Four of these links in each sprue picker, 1,200 a year, join a piston rod to the tails of two gripper jaws, two links to a jaw. From the 3 mm pin in the piston rod, the 3 mm m6 pin in the jaw's tail lies 3.0 mm ahead and 11.2 mm aside when the jaws are shut, and 10.3 mm ahead and 5.3 mm aside when they are open. The jaw's tail is 8 mm thick and stands in the middle of an 18.8 mm gap, where two links must lie one over the other on each side of it; the piston pushes with 121 N at 6 bar, and every shot turns the joints under load.

Both pin positions give the same distance, so the holes are 11.6 mm apart.

Beside the jaw's tail there are (18.8 − 8) / 2 = 5.4 mm for two links. At 2.5 mm each they leave 0.4 mm of play in all.

The load peaks with the jaws shut on nothing, when the link stands almost across the piston's path: 60.5 N × 11.6 / 3.0 = 234 N a side, or 117 N a link. The net section at the eye is (7 − 3.05) × 2.5 = 9.9 mm², so the stress is only 12 N/mm². Wear in the holes decides the material, and 450 HB wear plate resists it without later heat treatment.

The outline, 7 mm wide with round ends, is laser-cut. Both holes are drilled and reamed in a jig, because the hole spacing sets the jaws' position. One is 3.05 mm and turns on the piston's pin. The other is 2.98 mm and grips the tail pin, so that pin needs no clips.

CAD program (FreeCAD, mm):

```python
"""Toggle link."""

import FreeCAD as App
import Part
from FreeCAD import Vector

PRESS = 0.02  # reamed so much under a dowel pin
TOGGLE_L = 11.6
TOGGLE_T = 2.5
WIDTH = 7


def drill(shape, at, d, depth):
    return shape.cut(Part.makeCylinder(d / 2, depth, at))


r = WIDTH / 2
outline = Part.Wire([
    Part.LineSegment(Vector(0, -r, 0), Vector(TOGGLE_L, -r, 0)).toShape(),
    Part.Arc(Vector(TOGGLE_L, -r, 0), Vector(TOGGLE_L + r, 0, 0), Vector(TOGGLE_L, r, 0)).toShape(),
    Part.LineSegment(Vector(TOGGLE_L, r, 0), Vector(0, r, 0)).toShape(),
    Part.Arc(Vector(0, r, 0), Vector(-r, 0, 0), Vector(0, -r, 0)).toShape(),
])
link = Part.Face(outline).extrude(Vector(0, 0, TOGGLE_T))
link = drill(link, Vector(0, 0, 0), 3.05, TOGGLE_T)
link = drill(link, Vector(TOGGLE_L, 0, 0), 3 - PRESS, TOGGLE_T)

result = link
Part.show(result)
```
